Each track of our crawler hangs on square beams that slide in and out of the frame. I need the piece that closes a beam's inner end and holds the spigot for its sliding shoes.

- Beam: steel hollow section 100 x 100 x 8 mm, outer corner radius 16. This piece closes its end for good.
- Spigot: 45 mm round, on the beam's axis, passing right through, ending flush with your inner face, and fixed for good. Its shoes start at your outer face.
- Nothing, joints included, may stand outside the beam's 100 mm square, as the sleeve around it is 104 mm inside.
- Load: 35 kN across the spigot, 20 mm beyond your outer face. Allow half as much again for the front beams.
- Wet, gritty surroundings.

We need 160 a year.

The piece has to pass a bending load from the spigot into the beam's walls without growing past the beam. I cut it by laser from 15 mm S355 plate, which welds well to the beam.

It is 90 mm square. That overlaps the beam's 84 mm opening by 3 mm a side and leaves 5 mm of the beam's end for a fillet weld inside the 100 mm outline. The 12 mm corners keep that ledge nearly even round the tube's own radius.

The worst load is 52.5 kN, and the weld lies under the plate, 35 mm from it, so it sees 1.84 kNm. On a 5 mm fillet round the square, bending gives about 49 MPa and shear 42, roughly 64 together.

The hole is 45.2 mm, so the spigot slips in. The weld's chamfer leaves only 7 mm of the hole straight, where that play lets it lean by up to 1.6 degrees, so it has to be set square before it is welded.

A plain hole would leave no room for the spigot's weld: the spigot ends flush inside, and a fillet on the outer face would hold the shoes off. So the hole's outer edge has an 8 mm x 45 degree chamfer, milled after the laser, then filled with weld and ground flush. With 6 mm of that counted as throat and the load 24 mm from the weld's middle, 1.26 kNm gives about 132 MPa and shear 62, roughly 146 together, which a weld in S355 bears.

CAD program (FreeCAD, mm):

```python
"""Beam cap."""

import FreeCAD as App
import Part
from FreeCAD import Vector

WELD_PLAY = 0.2
SPREAD_BEAM = 100
CAP_T = 15
SHOE_SPIGOT = 45
SPIGOT_BEVEL = 8  # filled with the spigot's weld and ground flush


def make_beam_cap():
    side = SPREAD_BEAM - 10
    part = Part.makeBox(side, side, CAP_T, Vector(-side / 2, -side / 2, 0))
    corners = [e for e in part.Edges if e.BoundBox.ZLength > CAP_T / 2]
    part = part.makeFillet(12, corners)
    part = part.cut(Part.makeCylinder((SHOE_SPIGOT + WELD_PLAY) / 2, CAP_T))
    rim = [e for e in part.Edges if len(e.Vertexes) == 1 and e.CenterOfMass.z > CAP_T / 2]
    return part.makeChamfer(SPIGOT_BEVEL, rim)  # the hole's outer edge


result = make_beam_cap()
Part.show(result)
```
